The heavier carriage of a pipe scanner needs a sealed box, IP65, for its battery, drives and switches. Datum: the middle of its front face, x along the pipe, y up the face, z out of it.

- Inside: a battery 205 × 68 × 38 mm, with a 5 mm foam pad between it and the plate above; an electronics plate 224 × 102 mm, 24 mm high plus leads, on four 3.5 mm tapping screws at (±100, ±46); a radio 110 × 28 × 24 mm, on two such screws 100 mm apart, 6.5 mm above its middle.
- Front: a 2 mm metal switch panel on a foam gasket. Two flat antennas look out through an opening in it, 98 × 22 mm round (25, 81.5), behind a plastic pane 118 × 30 mm on its face.
- Five M12 sockets with elbow plugs point up, at x = −46 to 74, z = −42.
- An emergency stop, 16 mm, on the left end; an 8 mm vent.
- Two side plates carry the box: inner faces 278 mm apart, M5 at (y, z) = (45, −20) and (−45, −42).
- A sheet guard: M4 below at x = ±55, z = −20, and behind at x = −88 and 76, y = 52. Its lip is bent up over the lowest 9 mm of the front.

Contents weigh about 2 kg and turn through every attitude. 20 a year.

The contents set the body: battery on the floor, electronics plate above it, leads over that. This gives 262 × 140 × 125 mm with 2.5 mm walls.

The antennas need a place above the sockets. Making the whole box taller would put a wall where the plugs are, so only the face grows upwards, as a neck 142 mm wide, 42 mm high and 14 mm deep. The plugs sit behind it.

The panel drops into a 6 mm rim and lies flush. Small posts, 2 mm high, stop it at each screw, so the gasket is squeezed by a set amount. A low wall round the battery keeps it from sliding.

The side plates carry all the weight, so their M5 inserts sit in 16 mm bosses that stand out to meet the plates. Emergency stop and sockets get 4 mm of wall.

With these ledges, posts and bosses and only 20 a year, it is printed in PA12, sealed and painted.

The part in CadQuery (millimetres):

```python
"""Switch box."""

import cadquery as cq


def corners(x, y):
    return [(-x, -y), (x, -y), (x, y), (-x, y)]


GASKET_SEAT = 2
WALL = 2.5
CELLS = (205, 68, 38)
STOP_D = 16
STOP_NUT = (19, 3)
VENT_D = 8
SOCKET_D = 12
SOCKET_WALL = 4
SOCKET_PLAY = 0.3
CHASSIS_SCREWS = corners(100, 46)
RADIO_SCREWS = [(-50, 6.5), (50, 6.5)]
CASE = (262, 140, 125)
NECK_X = (-46, 96)
NECK_H = 42
NECK_DEPTH = 14
CASE_RIM, CASE_LEDGE, PANEL_T, PANEL_STOP_D = 6, 18, 2, 6.4
PANEL_SCREWS = [*corners(119, 58), (0, -58), *[(x, CASE[1] / 2 + NECK_H - 12) for x in (NECK_X[0] + 12, NECK_X[1] - 12)]]
CASE_SOCKETS, CASE_SOCKET_Z, CASE_CHASSIS_Z, CASE_RADIO = (-46, -16, 14, 44, 74), -42, -81, (0, -52, -115)
SIDE_X = 139
SIDE_SCREWS = [(45, -20), (-45, -42)]
GUARD_SCREWS = [(-55, -20), (55, -20)]
STAY_X = (-88, 76)
STAY_SCREW_Y = 52
CASE_LEDGE_Z, CASE_FLOOR = -GASKET_SEAT - PANEL_T, WALL - CASE[2]


def level(points, z):
    return cq.Workplane("XY", origin=(0, 0, z)).pushPoints(points)


def pad(length, width, height, radius, z=0):
    return cq.Workplane("XY", origin=(0, 0, z)).rect(length, width).extrude(height).edges("|Z").fillet(radius)


def cell_bay(cells, low, high):
    """A thin wall round a battery pack."""
    bay = cq.Workplane("XY", origin=(0, 0, low))
    for room in (2.3, 0.6):
        bay = bay.rect(cells[0] + 2 * room, cells[1] + 2 * room)
    return bay.extrude(high - low)


def case_face(inset, height, radius=4):
    """The T of the switch box's face."""
    x, y, top = CASE[0] / 2 - inset, CASE[1] / 2 - inset, CASE[1] / 2 + NECK_H - inset
    left, right = NECK_X[0] + inset, NECK_X[1] - inset
    points = [(-x, -y), (x, -y), (x, y), (right, y), (right, top), (left, top), (left, y), (-x, y)]
    return cq.Workplane("XY").polyline(points).close().extrude(height).edges("|Z").fillet(radius)


def boss(body, places, radius, height, d, depth):
    """Bosses on the body, each with a hole."""
    return body.union(places.circle(radius).extrude(height)).cut(places.circle(d / 2).extrude(depth))


case = (
    pad(*CASE[:2], -CASE[2], 4)
    .faces("<Z").edges().chamfer(2)
    .union(case_face(0, -NECK_DEPTH))
    .cut(pad(CASE[0] - 2 * WALL, CASE[1] - 2 * WALL, CASE_LEDGE_Z - 4 - CASE_FLOOR, 3, CASE_FLOOR))
    .cut(case_face(CASE_LEDGE, WALL - NECK_DEPTH))
    .cut(case_face(CASE_RIM, CASE_LEDGE_Z))
    .union(level(PANEL_SCREWS, CASE_LEDGE_Z).circle(4.5).extrude(-8))
    .union(level(PANEL_SCREWS, CASE_LEDGE_Z).circle(PANEL_STOP_D / 2).extrude(GASKET_SEAT))
    .cut(level(PANEL_SCREWS, -PANEL_T).circle(2).extrude(-7.5))
    .union(cell_bay(CELLS, CASE_FLOOR, CASE_FLOOR + 15))
)
case = boss(case, level(CHASSIS_SCREWS, CASE_CHASSIS_Z), 5.5, CASE_FLOOR - CASE_CHASSIS_Z, 2.7, -10)
radio = cq.Workplane("XY", origin=CASE_RADIO).pushPoints(RADIO_SCREWS)
case = boss(case, radio, 4.5, CASE_FLOOR - CASE_RADIO[2], 2.7, -8)

vent = cq.Workplane("XZ", origin=(-60, CASE[1] / 2, -100))
case = case.cut(vent.circle(VENT_D / 2).extrude(WALL))
stop = cq.Workplane("YZ", origin=(-CASE[0] / 2, -52, -100))
case = boss(case, stop, STOP_NUT[0] / 2 + 2, SOCKET_WALL, STOP_D + SOCKET_PLAY, SOCKET_WALL)
ports = cq.Workplane("XZ", origin=(0, CASE[1] / 2, CASE_SOCKET_Z)).pushPoints([(x, 0) for x in CASE_SOCKETS])
case = boss(case, ports, 9.5, SOCKET_WALL, SOCKET_D + SOCKET_PLAY, SOCKET_WALL)

for side in (-1, 1):
    side_holes = cq.Workplane("YZ", origin=(side * SIDE_X, 0, 0)).pushPoints(SIDE_SCREWS)
    case = boss(case, side_holes, 8, -side * 14, 6, -side * 12)
guard_holes = cq.Workplane("XZ", origin=(0, -CASE[1] / 2, 0)).pushPoints(GUARD_SCREWS)
case = boss(case, guard_holes, 5.5, -12, 5, -10)
case = boss(case, level([(x, STAY_SCREW_Y) for x in STAY_X], -CASE[2]), 5.5, 12, 5, 10)

# clears the bend of the guard's lip
case = case.cut(cq.Workplane("XY").box(CASE[0], 2, 2).rotate((0, 0, 0), (1, 0, 0), 45).translate((0, -CASE[1] / 2, 0)))

result = case
```
